Two of these per machine, 120 a year, join a sliding conveyor of 60 kg to its guides and its ball screw. With z up from the machine bed, each stands on two guide blocks 44 mm wide at y = ±95, whose tops lie at z = 28 and have M5 holes 6 mm deep, 36 mm apart along the travel and 32 across; the screw's axis is at y = 0, z = 35, and its nut, which only one of the two carries, has a body of 39 x 37 mm and four M5 screws at 43.3 (y) by 25 (z). The conveyor's side rails are 12 mm thick, with inner faces at y = ±130, undersides at z = 80 and M6 holes at z = 100, 36 mm apart, while a returning belt runs between them at z = 80.2; the screw pushes with up to 2 kN.

One block has to meet guides, nut and conveyor at fixed heights, so I mill it from a single piece of 6061-T6, 60 mm long, in four set-ups.

A hub 124 mm wide drops between the guide blocks, 11 mm clear of each, and ends 6 mm above the bed. The nut sits in a 39.5 mm bore with 9 mm of metal below it. The top between the rails lies at z = 73, which leaves 7 mm under the returning belt where it runs straight. Between its rollers, 2370 mm apart, the belt sags, though: at 5.3 N/m and a tension of 500 N, by 6.5 mm over the saddle nearer the middle. It must be strained to 800 N, where it sags 4 mm and leaves 3 mm.

Each rail stands on a ledge at z = 80, inside a 14 mm ear. Two M6 screws a side clamp it sideways. Four screws at about 9 kN and a friction of 0.15 hold 5.4 kN, against the 2 kN push. The ears stand 284.2 mm apart. At 284 mm, exactly the conveyor's width over its rails, one that comes out a tenth wider wouldn't drop in. The play that is left is shimmed before the screws are tightened.

The guide-block screws are sunk 20 mm, so M5 x 30 screws reach 5 mm into the 6 mm threads.

CAD program (CadQuery, mm):

```python
"""Saddle."""

import cadquery as cq

CLEAR = {2.5: 2.9, 3: 3.4, 4: 4.5, 5: 5.5, 6: 6.6, 8: 9, 10: 11}  # ISO 273, medium
SPOT = {3: 6.5, 4: 8, 5: 10, 6: 11, 8: 15, 10: 18}  # counterbores for ISO 4762 heads


def both(value, about=0):
    return about - value, about + value


BASE_TOP = 655
TUBE = 100
SPINE_HIGH = 200
SPINE_TOP = BASE_TOP - TUBE + SPINE_HIGH
BEARER_HIGH = 50
BED_T = 15
BED_Z = SPINE_TOP + BEARER_HIGH + BED_T
RAIL_STACK = 30
RAIL_SEAT = 2
BLOCK_SCREWS = (36, 32)
SADDLE_LONG = 60
TABLE_RAIL_Y = 95
SADDLE_Z, SADDLE_TOP, SADDLE_BOLT_X, SADDLE_BOLT_Z = BED_Z - RAIL_SEAT + RAIL_STACK, 893, both(18), 920
SCREW_Z = 855
TABLE_NUT_SCREWS = [(y, z) for y in both(21.65) for z in both(12.5)]
ROLLER_Z = 940
TRACK_Y = 130
TRACK_T = 12
TRACK_HIGH = 80
TRACK_OUT = TRACK_Y + TRACK_T

SADDLE_SINK, SADDLE_STEPS = 20, [(TRACK_OUT + 0.1, ROLLER_Z - TRACK_HIGH / 2), (TRACK_Y, SADDLE_TOP)]  # 0.1 of play a side lets the conveyor in, and is shimmed


def make_saddle():
    """Bridges two guide blocks, holds the ball nut and cradles the conveyor between its ears. Here z counts from the floor; the machine bed's top lies at BED_Z, 820."""
    low, ear, (inner, seat) = BED_Z + 6, TRACK_OUT + 14, SADDLE_STEPS[0]
    half = [(62, low), (62, SADDLE_Z), (ear, SADDLE_Z), (ear, SADDLE_BOLT_Z + 14), (inner, SADDLE_BOLT_Z + 14), (inner, seat), (TRACK_Y, seat), (TRACK_Y, SADDLE_TOP)]
    saddle = (
        cq.Workplane("YZ")
        .polyline(half + [(-y, z) for y, z in reversed(half)])
        .close()
        .extrude(SADDLE_LONG / 2, both=True)
    )
    saddle = saddle.edges("|X").edges("<Z").fillet(3)
    inside_corners = cq.selectors.BoxSelector((-1, -63, SADDLE_Z - 1), (1, 63, SADDLE_Z + 1))
    saddle = saddle.edges("|X").edges(inside_corners).fillet(6)

    # A tapped hole has its thread's major diameter.
    nut_face = cq.Workplane("YZ", origin=(-SADDLE_LONG / 2, 0, SCREW_Z))
    saddle = saddle.cut(nut_face.circle(39.5 / 2).extrude(SADDLE_LONG))
    saddle = saddle.cut(nut_face.pushPoints(TABLE_NUT_SCREWS).circle(5 / 2).extrude(16))

    block_screws = [
        (x, side * TABLE_RAIL_Y + y)
        for side in (-1, 1)
        for x in both(BLOCK_SCREWS[0] / 2)
        for y in both(BLOCK_SCREWS[1] / 2)
    ]
    top = cq.Workplane("XY", origin=(0, 0, SADDLE_TOP)).pushPoints(block_screws)
    saddle = saddle.cut(top.circle(CLEAR[5] / 2).extrude(SADDLE_Z - SADDLE_TOP))
    saddle = saddle.cut(top.circle(SPOT[5] / 2).extrude(-SADDLE_SINK))

    ear_bolts = (
        cq.Workplane("XZ")
        .pushPoints([(x, SADDLE_BOLT_Z) for x in SADDLE_BOLT_X])
        .circle(CLEAR[6] / 2)
        .extrude(ear, both=True)
    )
    return saddle.cut(ear_bolts)


result = make_saddle()
```
